- Keeps fingers, hair and dirt out of an open gear train on the right side of a scrubbing deck.
- Datum: outer face of the deck's side plate, at floor level, midway between the two rollers; x rearward, z up.
- Four gears, each 39 mm across the tips, at (±32.5, 30) and (±18, 63). A pinion 22 across at (−18, 90.4).
- Four motor screws round the pinion on a 35 mm circle, at 45°, heads 5.7 across.
- The rollers' shafts stand out furthest, 17 mm from the plate.
- Round each roller's shaft a bearing carrier lies on the plate, 3 thick and 29 across, with ears that reach 22 mm fore and aft of the shaft.
- Two screw heads 5.7 across, at (±58.5, 50), stay outside the cover.
- A tyre turns 23.5 mm from the plate and must not touch.
- Nor must a castor, which swivels about x = 48.5: its wheel sweeps to 21.7 mm from the plate, 20 above the floor.
- M3 threads in the plate at (−47.5, 85) and (63.5, 32).
- Splashed with dirty water; only handling loads. 2,000 a year.

There are 23.5 mm between plate and tyre, only 21.7 where the castor swivels, and shafts already fill 17. The cover is therefore 17.6 deep inside with a 2 mm face. That leaves 0.6 over the shafts, 3.9 to the tyre and 2.1 to the castor's wheel. A thicker face would come straight out of the castor's gap.

It is a plain cap, moulded in ABS: light, quiet and tough enough for handling. The outline follows the train as a smooth band, with at least 1 mm about the gear tips and 0.95 beyond the bearing carriers' ears. At the top it is wide enough to take in the motor's screw heads. The walls have 1° of draft, so it leaves the mould in one direction; the lugs' edges and holes are straight, but only 3 mm high.

Two 3 mm lugs reach the threads in the plate. They lie at opposite ends, so two screws hold the rim down. The lower edge stays 7 mm above the floor.

The part in FreeCAD (millimetres):

```python
"""Gear cover. It stands on the plate's face at z = 0, and z points away from the plate.
x = 437.5 is midway between the rollers; heights above the floor run along -y."""

import FreeCAD as App
import Part
from FreeCAD import Vector
from math import acos, atan2, cos, degrees, hypot, radians, sin, sqrt, tan

DRAFT = 1
M3 = 3.4
PLATE = 3
MOP_X = (405, 470)
MOP_R = 30
MODULE = 1.5
GEAR_TEETH = 24
PINION_TEETH = 12
PINION_SHIFT = 0.3
MOP_MID, MESH = sum(MOP_X) / 2, MODULE * GEAR_TEETH
IDLER_Z = MOP_R + sqrt(MESH ** 2 - (MOP_X[1] - MOP_MID - MESH / 2) ** 2)
IDLERS = [(MOP_MID - MESH / 2, IDLER_Z), (MOP_MID + MESH / 2, IDLER_Z)]
MOP_MOTOR = (IDLERS[0][0], IDLER_Z + MODULE * ((GEAR_TEETH + PINION_TEETH) / 2 + PINION_SHIFT))
COVER_SCREWS = [(390, 85), (501, 32)]


def polar(radius, angle, centre=(0, 0)):
    return Vector(centre[0] + radius * cos(radians(angle)), centre[1] + radius * sin(radians(angle)), 0)


def hull(circles, grow=0):
    """Wire of a band round circles (u, v, radius), given anticlockwise."""
    runs = []
    for (u0, v0, r0), (u1, v1, r1) in zip(circles, [*circles[1:], circles[0]]):
        out = degrees(atan2(v1 - v0, u1 - u0) - acos((r0 - r1) / hypot(u1 - u0, v1 - v0)))
        runs.append((polar(r0 + grow, out, (u0, v0)), polar(r1 + grow, out, (u1, v1)), out))
    edges = []
    for before, after, (u, v, r) in zip([runs[-1], *runs], runs, circles):
        middle = polar(r + grow, before[2] + (after[2] - before[2]) % 360 / 2, (u, v))
        edges += [Part.Arc(before[1], middle, after[0]).toShape(), Part.LineSegment(*after[:2]).toShape()]
    return Part.Wire(edges)


def prism(sketch, depth):
    return Part.Face(sketch).extrude(Vector(0, 0, depth))


def tapered(sketch, depth, draft=DRAFT, grow=0):
    """Drafted extrusion of sketch(grow), which narrows away from z = 0."""
    top = sketch(grow - depth * tan(radians(draft))).translated(Vector(0, 0, depth))
    return Part.makeLoft([sketch(grow), top], True, True)


def holes(points, d, depth):
    """A pattern of holes from z = 0."""
    return [Part.makeCylinder(d / 2, depth, Vector(x, y, 0)) for x, y in points]


GUARD_DEPTH, GUARD_WALL = 17.6, 2


def gear_outline(grow):
    return hull([(387, 14, 5), (488, 14, 5), (488, 40, 5), (*IDLERS[1], 21.5), (MOP_MOTOR[0] + 13, 103, 5), (MOP_MOTOR[0] - 13, 103, 5), (387, 39, 5)], grow)


outline = gear_outline
screws = COVER_SCREWS
middle = MOP_MID

p = tapered(outline, GUARD_DEPTH + GUARD_WALL, grow=GUARD_WALL)
for x, z in screws:
    p = p.fuse(prism(hull([(x, z, 5), (middle, z, 5)]), PLATE))
p = p.removeSplitter()
p = p.cut(tapered(outline, GUARD_DEPTH))
for hole in holes(screws, M3, PLATE):
    p = p.cut(hole)
p = p.removeSplitter()
p = p.mirror(Vector(0, 0, 0), Vector(0, 1, 0))  # gives it the hand of the deck's right side, and turns heights to -y

result = p
Part.show(result)
```
